- Backbone of a robot's head; 5 a year. Datum: tilt axis at the middle, x across, y rearward, z up.
- Stands on a bracket at z = 35, with M3 threads at (±14, ±10).
- Helmet: M3 inserts that face rearward at y = 52, at x, z = (±58, 84) and (±28, 201). Its inside is 67 mm from the middle at z = 67.
- Projector cradle: M3 screws from above at (±34, -6) and (±34, 34). The projector, with its fixing, crosses the plane y = 52 from x = -14 to 23.2 and z = 68 to 171, and is put in from the front; on the way its screw and washer reach x = 29, between z = 107 and 125.
- Leads rise at (0, 24); the largest plug is 6.5 x 11 mm. Their clamp takes M3 screws from below at (±10.5, 36.5).
- Two snap-in connectors, 14 x 8 and 7 x 8 mm, must be reachable from behind.
- Load: 50 N rearward on the helmet's crown, z = 232.

The head needs a floor for the optics and an upright for the helmet, so I bend one 3.04 mm 5052 sheet into an L. The foot is 92 mm wide, with a 16 mm hole for the leads. The upright is a ring whose window, 84 mm wide at most, lets the projector through.

The crown push reaches the ring at the upper screws as 50 x 148 / 117 = 63 N. The weakest place is z = 110, where each side of the ring is 13 mm wide: 63 x 91 / (26 x 3.04² / 6) = 144 MPa. The yield is 193, so it holds, but corners and holes see more than plain bending, and the first one should be loaded.

The larger connector's opening, 14.2 mm wide, would cut such a narrow side in two. Both connectors go lower, at z = 77, where each side is 40 mm wide. The cradle's screws enter clinch nuts, since the sheet is too thin for a good M3 thread.

CAD program (FreeCAD, mm):

```python
"""Head frame. A foot on the tilt bracket, bent up into a ring that carries the helmet. Here z = 0 is under the foot, 35 above the tilt axis."""

import FreeCAD as App
import Part
from FreeCAD import Vector

SHEET = 2.28
PLATE = 3.04
BEND_R = {SHEET: 2.5, PLATE: 3.2}  # inside radii
CLEAR = {2: 2.4, 2.5: 2.9, 3: 3.4, 4: 4.5}
CLINCH_HOLE = {3: 4.2}
GRIP_PITCH = 21
WEB_TOP = 35
WEB_SPOTS = [(a, b) for a in (14, -14) for b in (10, -10)]
FOOT_W = 92
FOOT_FRONT = -17
FOOT_WAY_Y = 24
FOOT_WAY_D = 16
BULKHEAD_Y = 52
GRIP_SPOTS = [(s * GRIP_PITCH / 2, FOOT_WAY_Y + 12.5) for s in (1, -1)]
BULKHEAD = [(48, 64), (64, 67), (64, 92), (55, 110), (55, 165), (48, 190), (35, 208)]  # half outline (x, z)
BULKHEAD_WINDOW = [(24, 60), (24, 82), (42, 100), (42, 162), (36, 184), (22, 194)]
BULKHEAD_SPOTS = [(s * x, z) for x, z in ((58, 84), (28, 201)) for s in (1, -1)]
CONNECTOR_X = 42
CONNECTOR_Z = 77
CONNECTORS = {"face": (14, 8), "fan": (7, 8)}
CRADLE_SPOTS = [(s * 34, y) for s in (1, -1) for y in (-6, 34)]


def holes(spots, d):
    """Through a plate lying on z = 0."""
    return [Part.makeCylinder(d / 2, PLATE, Vector(x, y, 0)) for x, y in spots]


def knee(u, inward, span, thickness=SHEET):
    """The bend under a flange whose outer face lies at u; the base lies to the side inward."""
    inside = BEND_R[thickness]
    outside = inside + thickness
    centre = Vector(min(span), u + inward * outside, outside)
    down = Vector(0, 0, -1)
    out = Vector(0, -inward, 0)
    mid = (down + out).normalize()
    profile = Part.Wire([
        Part.Arc(centre + down * outside, centre + mid * outside, centre + out * outside).toShape(),
        Part.LineSegment(centre + out * outside, centre + out * inside).toShape(),
        Part.Arc(centre + out * inside, centre + mid * inside, centre + down * inside).toShape(),
        Part.LineSegment(centre + down * inside, centre + down * outside).toShape(),
    ])
    return Part.Face(profile).extrude(Vector(max(span) - min(span), 0, 0))


def plate(points):
    """A flat plate on z = 0 with the outline points."""
    corners = [Vector(x, y, 0) for x, y in points]
    return Part.Face(Part.makePolygon(corners + corners[:1])).extrude(Vector(0, 0, PLATE))


outer, half, bend = BULKHEAD_Y + PLATE, FOOT_W / 2, BEND_R[PLATE] + PLATE
ring = lambda points: [(x, z - WEB_TOP) for x, z in points] + [(-x, z - WEB_TOP) for x, z in points[::-1]]

foot = Part.makeBox(FOOT_W, outer - bend - FOOT_FRONT, PLATE, Vector(-half, FOOT_FRONT, 0))
foot = foot.makeFillet(5, [e for e in foot.Edges
                           if e.BoundBox.ZLength > PLATE / 2 and e.CenterOfMass.y < FOOT_FRONT + 1])
foot = foot.cut(holes(WEB_SPOTS + GRIP_SPOTS, CLEAR[3])
                + holes(CRADLE_SPOTS, CLINCH_HOLE[3])
                + holes([(0, FOOT_WAY_Y)], FOOT_WAY_D))

# the bulkhead is made lying flat, then stood up
bulkhead = plate(ring([(half, WEB_TOP + bend), (half, WEB_TOP + 20), *BULKHEAD]))
bulkhead = bulkhead.cut(plate(ring(BULKHEAD_WINDOW)))
bulkhead = bulkhead.makeFillet(5, [e for e in bulkhead.Edges
                                   if e.BoundBox.ZLength > PLATE / 2 and e.CenterOfMass.y > bend + 1])
cuts = holes([(x, z - WEB_TOP) for x, z in BULKHEAD_SPOTS], CLEAR[3])
for side, (width, height) in zip((-1, 1), CONNECTORS.values()):
    w, h = width + 0.2, height + 0.2
    cuts.append(Part.makeBox(w, h, PLATE, Vector(side * CONNECTOR_X - w / 2, CONNECTOR_Z - WEB_TOP - h / 2, 0)))
bulkhead = bulkhead.cut(cuts)
bulkhead.Placement = App.Placement(Vector(0, outer, 0), App.Rotation(Vector(1, 0, 0), 90))

frame = foot.multiFuse([knee(outer, -1, (-half, half), PLATE), bulkhead]).removeSplitter()

result = frame
Part.show(result)
```
